- Sound-absorbing lining for a compressor cabinet that should stay under 80 dB(A) at 1 m. One size for three places, 1,200 a year.
- Place 1, inside the front panel: 550 mm between posts. The height is 254 mm, from the posts' foot plates up to a screw head under the electrical box. Washers on the foot plates start 21 mm behind the panel.
- Place 2, inside the rear panel above the intake slots: 550 mm between posts, about 300 mm high.
- Place 3, under the lid in front of the cooler: 550 mm between rails, about 300 mm front to back. Here it hangs upside down.
- All three surfaces are flat painted sheet steel. The front panel swings open with its lining on.
- No load but its own weight. Slots for cooling air must stay free.

Bare sheet reflects the noise of belts, rotors and fan back into the cabinet and out through its slots. Slabs of open foam on the free surfaces absorb part of it. How much this brings toward 80 dB(A) has to be measured.

The place inside the front panel is the tightest, so it sets the size for all three:

- **540 mm long:** 5 mm free at each post, so the foam does not rub when the panel swings.
- **250 mm high:** it fits the 254 mm between foot plates and screw head.
- **20 mm thick:** 1 mm short of the washers. Foam works best from a quarter wavelength up, here 343 / (4 × 0.02) = 4,300 Hz, so it treats the high tones and does little for deep ones.

A plain slab without holes is cut with a band knife and needs no tool of its own. It is glued over its whole bare face, which also holds it under the lid.

Plain open foam is not safe here: it soaks up oil mist and burns fast, and the cabinet holds oil at up to 100 °C. So the slabs are cut from flame-retardant polyurethane foam, rated UL 94 HF-1 and good for 100 °C, with a 0.025 mm polyurethane film on the face toward the machine. The film keeps oil mist out of that face, and takes next to nothing of the 1 mm in front of the washers. The cut edges stay bare and can still take up some oil, so the slabs are looked at during service and replaced when oily. The film reflects part of the high tones that the foam should absorb, so the noise has to be measured with filmed slabs in place.

The model, in FreeCAD:

```python
"""Lining. One size serves under the lid, below the electrical box and above the intake."""

import FreeCAD as App
import Part
from FreeCAD import Vector

FRAME_W = 620
POST_W = 35
RAIL_L = FRAME_W - 2 * POST_W
LINING_H = 250
LINING_T = 20

# Flame-retardant foam, glued on at z = 0; the oil-proof film on the other face is too thin to draw.
foam_l = RAIL_L - 10
foam = Part.makeBox(foam_l, LINING_H, LINING_T, Vector(-foam_l / 2, -LINING_H / 2, 0))

result = foam
Part.show(result)
```
